Design the top plate of a wafer robot's column; 150 are needed a year. All positions are from the column's axis. Below stand two uprights at -65° and 115°, each with M6 threads 131.5 out at 0 and ±36 across, and 6 mm pins at ±18. A turning, sliding 75 mm tube passes inside a seal ring with an 83.8 mm pilot and a 104 x 4 rim held by three M3 screws on radius 47. A steel lift screw, 95 out at -102°, ends in a 26 x 8 bearing and warms up differently from the column. Two M5 bumpers, 58 out at 25° and 205°, push up with 2100 N together. The 44 kg robot is hoisted by this plate. A 4 mm gauge pin passes upward, 166.6 out at -129.2°. The arm's pan sweeps past at radius 187. A side panel needs M4 threads 107 out, ±41 across at 47°. The protective earth's lug is screwed to the underside with an M4, 128 out at -19°, and must touch bare metal.

The gauge pin sets the smallest size and the pan the largest. A 354 mm disc leaves 8 mm of metal outside the pin's hole and 10 mm of air to the pan. I mill it from 6061 plate, 15 mm thick, and anodise it, with a spot 10 mm across masked round the earth lug's thread, as the film insulates.

The seal ring drops into a 4 mm recess, so the top stays flush under the arm, and its pilot enters an 84 mm bore. The bearing seat is 9 mm deep for an 8 mm bearing: over some 600 mm, steel and aluminium differ by about 0.2 mm for 30 K, and the outer ring can slide that far.

M6 heads sink 6.5 mm from above. The uprights' pin holes are blind from below, as are the bumpers' M5 threads and the M4 threads of the panel and the earth lug. Three blind M6 threads on radius 160 take swivel eyes for the hoist, which come out before the arm moves.

CAD program (CadQuery, mm):

```python
"""Flange."""

import math
import cadquery as cq


def polar(r, angle, about=(0, 0)):
    return about[0] + r * math.cos(math.radians(angle)), about[1] + r * math.sin(math.radians(angle))


def spaced(r, count, first=0):
    return [polar(r, first + 360 * k / count) for k in range(count)]


def both(*points):
    return [(x, side * y) for x, y in points for side in (1, -1)]


def turned(angle, x=0):
    """A frame turned about Z, then moved out along its own X."""
    return cq.Location((0, 0, 0), (0, 0, 1), angle) * cq.Location((x, 0, 0))


def placed(frame, points):
    return [(frame * cq.Location((x, y, 0))).toTuple()[0][:2] for x, y in points]


PITCH = {2.5: 0.45, 3: 0.5, 4: 0.7, 5: 0.8, 6: 1, 8: 1.25}
CLEAR = {2.5: 2.9, 3: 3.4, 4: 4.5, 5: 5.5, 6: 6.6, 8: 9}
COUNTERBORE = {2.5: 5, 3: 6, 4: 8, 5: 9.5, 6: 11}
SLIP = 0.02
LEAD_IN = 0.5
FLANGE_D = 354
FLANGE_T = 15
COLUMN_A = -65
UPRIGHT_IN = 122
UPRIGHTS = [turned(COLUMN_A + a, UPRIGHT_IN) for a in (0, 180)]
END_SCREWS, END_PINS = [(9.5, 0), *both((9.5, 36))], both((9.5, 18))
LIFTING_EYES = spaced(160, 3, 0)  # blind M6 for swivel eyes, which come out before the arm moves
TUBE_RING_D, TUBE_RING_T, TUBE_RING_PILOT, TUBE_RING_SCREWS = 104, 4, 84, spaced(47, 3, 90)
TUBE_RING_RECESS = TUBE_RING_D + 0.6
BUMPER_STUD = 7
BUMPER_R = 58
SCREW_R = 95
SCREW_A = -102
SCREW_AT = polar(SCREW_R, SCREW_A)
TOP_BEARING = (10, 26, 8)
TOP_SEAT_D, TOP_FLOAT = TOP_BEARING[1] + 0.01, 1  # the outer ring slides when steel screw and aluminium column warm up
SHOULDER_ZERO = -155
SHOULDER_GAUGE = [(150, 72.5)]
PANEL_A = 47
PANEL_X = 126
PANEL_FOOT = both((-19, 41))
EARTH_AT = [polar(128, 12), polar(128, -19)]


def drill(points, d, z, depth):
    """Plain holes from the face at z; a negative depth goes down."""
    return cq.Workplane("XY", origin=(0, 0, z)).pushPoints(points).circle(d / 2).extrude(depth)


def tap(points, m, z, depth):
    """Blind threads, drilled three pitches deeper."""
    pilot = drill(points, m - PITCH[m], z, depth + math.copysign(3 * PITCH[m], depth))
    return drill(points, m, z, depth).union(pilot)


def ream(points, d, z, depth):
    """Blind holes for pins, upwards; the drill goes a little deeper than the reamer."""
    pilot = round(d) - 0.2
    tip = cq.Solid.makeCone(pilot / 2, 0, 0.3 * pilot)
    tips = cq.Workplane("XY", origin=(0, 0, z + depth + 0.6)).pushPoints(points).eachpoint(tip)
    return drill(points, d, z, depth).union(drill(points, pilot, z, depth + 0.6)).union(tips)


def counterbore(points, m, z, depth, sink):
    return drill(points, CLEAR[m], z, depth).union(
        drill(points, COUNTERBORE[m], z, math.copysign(sink, depth))
    )


def seat(at, d, z, depth):
    """A bored seat with its lead-in."""
    mouth = cq.Solid.makeCone(
        d / 2 + LEAD_IN, d / 2, LEAD_IN, cq.Vector(*at, z), cq.Vector(0, 0, math.copysign(1, depth))
    )
    return drill([at], d, z, depth).union(cq.Workplane(obj=mouth))


ORIGIN = [(0, 0)]


def at_uprights(points):
    return [p for frame in UPRIGHTS for p in placed(frame, points)]


flange = (
    cq.Workplane("XY")
    .circle(FLANGE_D / 2)
    .extrude(FLANGE_T)
    .faces(">Z")
    .edges()
    .chamfer(1)
    .cut(drill(ORIGIN, TUBE_RING_RECESS, FLANGE_T, -TUBE_RING_T))
    .cut(seat((0, 0), TUBE_RING_PILOT, FLANGE_T - TUBE_RING_T, -FLANGE_T))
    .cut(counterbore(at_uprights(END_SCREWS), 6, FLANGE_T, -FLANGE_T, 6.5))
    .cut(tap(LIFTING_EYES, 6, FLANGE_T, -9))
    .cut(drill(placed(turned(SHOULDER_ZERO), SHOULDER_GAUGE), 4 + SLIP, 0, FLANGE_T))
    .cut(tap(TUBE_RING_SCREWS, 3, FLANGE_T - TUBE_RING_T, -7))
    .cut(ream(at_uprights(END_PINS), 6 + SLIP, 0, 9))
    .cut(seat(SCREW_AT, TOP_SEAT_D, 0, TOP_BEARING[2] + TOP_FLOAT))
    .cut(tap(spaced(BUMPER_R, 2, COLUMN_A + 90), 5, 0, BUMPER_STUD + 1))
    .cut(tap(EARTH_AT[1:] + placed(turned(PANEL_A, PANEL_X), PANEL_FOOT), 4, 0, 9))
)

result = flange
```
